The dirt bin of a floor sweeper is locked and drawn out at its tail, and the plastic wall there can carry neither a latch nor a hand's pull of 150 N. Provide the piece that does both. The bin has two M5 threads, 100 mm either side of the middle and 412 mm above the floor, whose heads form the seat; the outer cover is clamped by the same screws. Between them the bin has a pocket 144 mm wide and 26 deep, from z 346 upward. A hand comes into it through a slot in the cover, from z 355 to 385. The latch has a 19 mm threaded body with a 26 mm head and belongs in the middle at z 412; its 40 mm cam turns up into a deck at z 446. Yearly quantity 1,000.

A hand's 150 N at the middle of a 200 mm span bends the piece with 7.5 N m, just where the latch's hole weakens it. A flat 3 mm strip of the same 43 mm height would reach about 210 MPa there, close to the yield of S235. A flange along the lower edge brings that down to about 40 MPa, and the bare plate beyond its ends sees less than 50. The flange is also what the fingers pull on. So one bend makes both stiffener and handle.

The piece is laser-cut from 3 mm S235, bent and powder-coated, as hands touch it. It is 228 mm long and bridges the pocket, with 5.5 mm holes for the two M5 screws and a 19.3 mm hole for the latch.

The flange points into the pocket at z 390, just above the hand's slot, and stands about 13 mm deep. It is 132 mm wide, which leaves 6 mm to the pocket's wall on each side; beyond it the plate's lower edge is cut back so that it lies flat on its seats.

The model, in CadQuery:

```python
"""Latch plate. Bridges the bin's pocket and carries the latch; its flange is the handle."""

import cadquery as cq

LATCH_Z, LATCH_SCREW_Y, GRIP_Z = 412, 100, 370
PLATE = 3
BIN_X = (486, 786)
BIN_POCKET = (760, 72, 346)
SIDES = (-1, 1)

TAIL_SEAT_X = BIN_X[1] + 1
LATCH_X = TAIL_SEAT_X + PLATE

foot = GRIP_Z + 21.5
bottom, top = foot - PLATE / 2, LATCH_Z + 21

# The L section, bent to an inside radius of one thickness
plate = (
    cq.Workplane("XZ")
    .polyline([
        (LATCH_X - 16, bottom),
        (LATCH_X, bottom),
        (LATCH_X, top),
        (TAIL_SEAT_X, top),
        (TAIL_SEAT_X, bottom + PLATE),
        (LATCH_X - 16, bottom + PLATE),
    ])
    .close()
    .extrude(LATCH_SCREW_Y + 14, both=True)
)
plate = plate.edges(cq.selectors.NearestToPointSelector((LATCH_X, 0, bottom))).fillet(2 * PLATE)
plate = plate.edges(cq.selectors.NearestToPointSelector((TAIL_SEAT_X, 0, bottom + PLATE))).fillet(PLATE)

# The flange and the bend stay only within the pocket's width
beside_pocket = (
    cq.Workplane("XY")
    .pushPoints([(LATCH_X, s * (BIN_POCKET[1] - 6 + 50)) for s in SIDES])
    .box(100, 100, foot + 5.5, centered=(True, True, False))
)
plate = plate.cut(beside_pocket)

# Holes for the latch and its screws
plate = (
    plate.faces(">X")
    .workplane(origin=(LATCH_X, 0, LATCH_Z))
    .hole(19.3)
    .faces(">X")
    .workplane(origin=(LATCH_X, 0, LATCH_Z))
    .pushPoints([(s * LATCH_SCREW_Y, 0) for s in SIDES])
    .hole(5.5)
)

result = plate
```
